- The straight middle of a robot's upper arm, between two cast joint housings.
- Each housing ends in a spigot 157.8 mm across and 28 mm long, with a 138 mm bore for cables. The shoulders behind the spigots stand 622 mm apart.
- Outside the shoulders both housings are 168 mm across, and the arm should run through flush.
- A hose clamp 24 mm wide sits round each end, centred 11 mm from the shoulder. It needs a round seat with nothing standing proud.
- Bending: 1,150 N m peak, 660 N m average when stretched. Twist: 190 N m when stretched, and up to 1,150 N m for a moment when the robot's base joint starts or stops with the upper arm upright and the forearm level.
- The wrist is 1.2 m from this part's middle and may sag 1 mm through its bending.
- The two housings' joint axes must stay parallel.
- It moves with the arm, so mass counts. 120 a year.

Sag decides the wall, not strength. With 168 mm outside and 6 mm of 6061 aluminium, the second moment is 10.0 million mm⁴. Then 660 N m over 622 mm tilts the far end by 0.0006 rad, or 0.7 mm at the wrist.

Tube stock isn't round enough for a bonded joint. Both ends are faced and bored to 158 mm, 29 mm deep, which leaves 0.1 mm of epoxy all round and 1 mm beyond the spigot. The peak moment puts about 2 MPa of shear on the bond, and the peak twist about 1 MPa.

Glue alone can't be inspected, so twelve countersunk M5 screws back it at each end, taking 2.4 kN each in bending or 1.2 kN in twist if it fails. They sit 11 mm from the end with heads 0.5 mm below the surface, so the clamp lies flat and hides them. One 5 mm pin hole per end, in line with the other, sets the two joint axes parallel. A jig places all these holes.

The part in build123d (millimetres):

```python
"""Upper arm tube. Both ends are faced and bored for their spigots."""

import functools
import math
from types import SimpleNamespace as Sizes
from build123d import *

UPPER_ARM = 900
SEAM = 1  # gap between two links
CLEAR = {2.5: 2.9, 3: 3.4, 4: 4.5, 5: 5.5, 6: 6.6, 8: 9, 10: 11, 12: 13.5}  # ISO 273 medium
SUNK_HEAD = 2.24  # ISO 10642 head over thread diameter
WIDE_REAR = Sizes(name="large", journal=40, bearing=52, shaft_bore=34, tube=32, tube_end=30, tube_bore=26, end_bearing=37, ring=52, post_pcd=62, reader=72, wall=3, floor=4, hub=41, board=122, harness=8, core=4,
                  bosses=[(47, -10), (27, 41), (-31, 19), (-21, -44)], notch=(39, 14), stage=(0, 40.5, 0), pad=(20, 34), pegs={"motor": [(-8.8, -5.7), (-8.8, 5.7)]},
                  plugs={"motor": (-26.5, 38, 180), "link": (48, -28, 0), "tube": (48, 27, 0)},
                  jacks={"brake": (-33, -8, 180), "heat": (-45, -13, 180), "encoder": (-31, 6, 90), "link signals": (30, -42, 180), "tube signals": (46, 11.5, 0), "wrist": (8, -36.5, 270)})
BEARING_W, END_BEARING_W, BEARING_OUT, LIP = 7, 4, 1.5, 1.5
WAVE_GAP = 2
RING_T = 4
READER_T = 1.6
READ_GAP = 1
POST_L = 6
PILOT = 3
BOSS_H = 3
SEAL_OVER = 4


def cartridge(**sizes):
    """A cartridge's sizes, with the stations along its axis that follow from them."""
    j = Sizes(**sizes)
    j.mouth = j.out_z - PILOT - SEAM
    j.seal = j.od + SEAL_OVER
    j.z_in = -j.depth - 2
    j.z_stack = j.z_in - PILOT - j.in_m - 1
    j.z_back = j.z_stack - j.stack
    j.z_wall = j.z_back - j.winding - 1.5
    j.z_bearing = j.z_wall + BEARING_OUT
    j.z_lip = j.z_bearing - BEARING_W - WAVE_GAP
    j.z_rear = j.z_lip - LIP
    j.z_brake = j.z_rear - j.brake_l
    j.z_reader = j.z_brake - POST_L
    j.z_ring = j.z_reader - READER_T - READ_GAP
    j.z_floor = j.z_ring - RING_T - 1
    j.z_tube = j.z_floor - END_BEARING_W
    j.z_board = j.z_floor - j.rear.floor - BOSS_H
    return j


LARGE = cartridge(  # J1 and J2
    size=45, ratio=160, nominal=523, average=819, peak=1147, shock=2483, tilt=1127, rated=819, most=1147, speed=93, grams=(7000, 2100, 800),
    od=192, flange=15, pcd=176, m=8, screw=30, body=160, depth=42, out_z=32, bore=52, seat=16,
    out_d=134, out_pcd=100, out_m=10, out_n=12, out_screw=30, dowel=6, web=12, eye=70,
    in_d=76, in_pcd=66, in_m=4, stator=130, stack=36, winding=7, gap=92, hub=56, torque=7.9, kt=0.2, watts=2000, motor_grams=(1010, 620, 800),
    case=139, case_pcd=148, case_m=5, case_flange=7, case_screw=16, lead_r=57, lead_d=8,
    brake=104, brake_l=20, brake_pcd=92, brake_m=4, brake_torque=10, brake_watts=20, brake_grams=(760, 160), rear=WIDE_REAR)
MEDIUM = cartridge(  # J3
    size=40, ratio=120, nominal=382, average=586, peak=802, shock=1530, tilt=849, rated=450, most=600, speed=178, grams=(4200, 1300, 500),
    od=160, flange=13, pcd=147, m=6, screw=25, body=132, depth=38, out_z=28, bore=46, seat=14,
    out_d=118, out_pcd=88, out_m=8, out_n=12, out_screw=25, dowel=6, web=10, eye=62,
    in_d=70, in_pcd=60, in_m=4, stator=100, stack=32, winding=6, gap=70, hub=50, torque=5, kt=0.14, watts=1800, motor_grams=(540, 330, 400),
    case=108, case_pcd=117, case_m=4, case_flange=5, case_screw=12, lead_r=44, lead_d=8,
    brake=80, brake_l=18, brake_pcd=70, brake_m=4, brake_torque=6, brake_watts=16, brake_grams=(400, 90), rear=WIDE_REAR)
ARM_ROOT = Sizes(a=(129, 104, 100), b=(132, 84, 98), knee=94, throat=18, wall=6, tilt=31, lift=9, m=4, cap=None, printed=False,
                 screws=[(135, 0), (106, 50), (43, 79), (-28, 84), (-87, 50)], ends={"a": ("seat", LARGE), "b": ("spigot", None)})
ELBOW = Sizes(a=(135, 85, 84), b=(146, 84, 84), knee=82, throat=22, wall=6, tilt=30, lift=8, m=4, cap=None, printed=False,
              screws=[(131, 24), (95, 51), (37, 69), (-24, 67), (-69, 38)], ends={"a": ("seat", MEDIUM), "b": ("spigot", None)})
TUBE_D, TUBE_WALL, TUBE_L = 2 * ELBOW.b[1], 6, UPPER_ARM - ARM_ROOT.b[0] - ELBOW.b[0]
TUBE_SEAT, PIN = TUBE_D - 10, (5, 12)  # the tube's ends are bored; a pin clocks each end
SPIGOT_L = 28
SPIGOT_SCREWS = 12
SPIGOT_AT = 11
SINK = 0.5  # radial screws lie this far under the surface


def broken(points):
    """A turned outline of (diameter, z); a third number chamfers that corner, a fourth is the radius of an arc that leads to it."""
    out = []
    for before, (d, z, *more), after in zip(points[-1:] + points, points, points[1:] + points[:1]):
        if more and more[0]:
            for other in (before, after):
                run = math.hypot((other[0] - d) / 2, other[1] - z)
                out.append((d + (other[0] - d) * more[0] / run, z + (other[1] - z) * more[0] / run, 0))
        else:
            out.append((d, z, more[1] if len(more) > 1 else 0))
    return out


def lathe_sketch(points):
    points = broken(points)
    with BuildSketch(Plane.XZ) as sketch:
        with BuildLine():
            for (d0, z0, _), (d1, z1, radius) in zip(points[-1:] + points, points):
                RadiusArc((d0 / 2, z0), (d1 / 2, z1), radius) if radius else Line((d0 / 2, z0), (d1 / 2, z1))
        make_face()
    return sketch.sketch


def turned(points):
    with BuildPart() as part:
        revolve(lathe_sketch(points), Axis.Z)
    return part.part


def ring(bore, outside, z0, z1):
    return turned([(bore, z0), (outside, z0), (outside, z1), (bore, z1)])


@functools.cache
def bored(d, depth):
    """A hole that runs down from z = 0."""
    return ring(0, d, -depth, 0)


@functools.cache
def sunk(m, depth, sink=0):
    """A clearance hole with a 90 degree countersink for ISO 10642."""
    top = SUNK_HEAD * m + 2 * sink
    return turned([(0, 1), (top + 2, 1), (CLEAR[m], (CLEAR[m] - top) / 2), (CLEAR[m], -depth), (0, -depth)])


def radial(radius, count, z):
    """Places round a tube that face outward."""
    return [Rot(0, 0, 360 * (k + 0.5) / count) * Pos(radius, 0, z) * Rot(0, 90, 0) for k in range(count)]


def pin_place(radius, z):
    """The one place on a tube, between two of the radial ones, that faces +x."""
    return [Pos(radius, 0, z) * Rot(0, 90, 0)]


def each(tool, places):
    return [place * tool for place in places]


def tube_holes():
    return radial(TUBE_D / 2, SPIGOT_SCREWS, SPIGOT_AT) + radial(TUBE_D / 2, SPIGOT_SCREWS, TUBE_L - SPIGOT_AT)


def tube_pins():
    return pin_place(TUBE_D / 2, SPIGOT_AT) + pin_place(TUBE_D / 2, TUBE_L - SPIGOT_AT)


def tube_outline():
    bore, deep = TUBE_D - 2 * TUBE_WALL, SPIGOT_L + 1
    return [(TUBE_SEAT, 0, 1), (TUBE_D, 0), (TUBE_D, TUBE_L), (TUBE_SEAT, TUBE_L, 1), (TUBE_SEAT, TUBE_L - deep), (bore, TUBE_L - deep), (bore, deep), (TUBE_SEAT, deep)]


with BuildPart() as tube:
    revolve(lathe_sketch(tube_outline()), Axis.Z)
    add(each(sunk(5, TUBE_WALL + 2, SINK), tube_holes()) + each(bored(PIN[0], TUBE_WALL + 2), tube_pins()), mode=Mode.SUBTRACT)

result = tube.part
```
